- Purpose: keeps a dresser from tipping forward when a child hangs on an open drawer.
- It must add at least 30 N·m about the front feet, which stand 35 mm behind the case front.
- It lies on the case floor, a 16 mm board, in the space under the lowest drawer.
- Room: 824 mm between the case sides; the back panel's face is 425 behind the case front; screw heads under the drawer pass 17.6 above the floor.
- The floor has four pilot holes for 4 mm countersunk wood screws, 373 behind the front, 100 and 300 either side of the middle.
- Indoors, dry, out of sight; handled in assembly.
- 20,000 a year.

On the line of pilot holes the lever is 373 - 35 = 338 mm, so 30 N·m takes just over 9 kg. Under 17.6 mm of headroom that calls for steel; concrete of the same size would weigh under 3 kg.

Flat bar of 100 x 15 is a stock section. Cut to 810 it weighs 0.81 x 0.10 x 0.015 x 7,850 = 9.5 kg and gives 31.5 N·m. It leaves 7 mm at each end, 2 mm to the back panel and 2.6 mm under the drawer's screw heads. A 20 mm bar would hit them.

Sawing, drilling, easing the edges and a coat of black paint are all it needs. The four 4.5 mm holes are countersunk 2 mm deeper than the screw heads need, so nothing stands up towards the drawer. The long edges are rounded 1 mm for the hands and the paint.

The part in CadQuery (millimetres):

```python
"""Counterweight; the origin is the middle of its underside, on the case floor 373 behind the case front."""

import cadquery as cq

WEIGHT_L, WEIGHT_W, WEIGHT_T, WEIGHT_R, WEIGHT_SUNK = 810, 100, 15, 1, 2
WEIGHT_XS = [200 * (i - 1.5) for i in range(4)]
CLEAR = {3.5: 4, 4: 4.5, 4.2: 5, 5: 5.5}
HEAD = {3.5: 7, 4: 8, 5: 10}

weight = (
    cq.Workplane("XY")
    .box(WEIGHT_L, WEIGHT_W, WEIGHT_T, centered=(True, True, False))
    .edges("|X")
    .fillet(WEIGHT_R)
    .faces(">Z")
    .workplane(origin=(0, 0, WEIGHT_T))
    .pushPoints([(x, 0) for x in WEIGHT_XS])
    .cskHole(CLEAR[4], HEAD[4] + 2 * WEIGHT_SUNK, 90)
)

result = weight
```
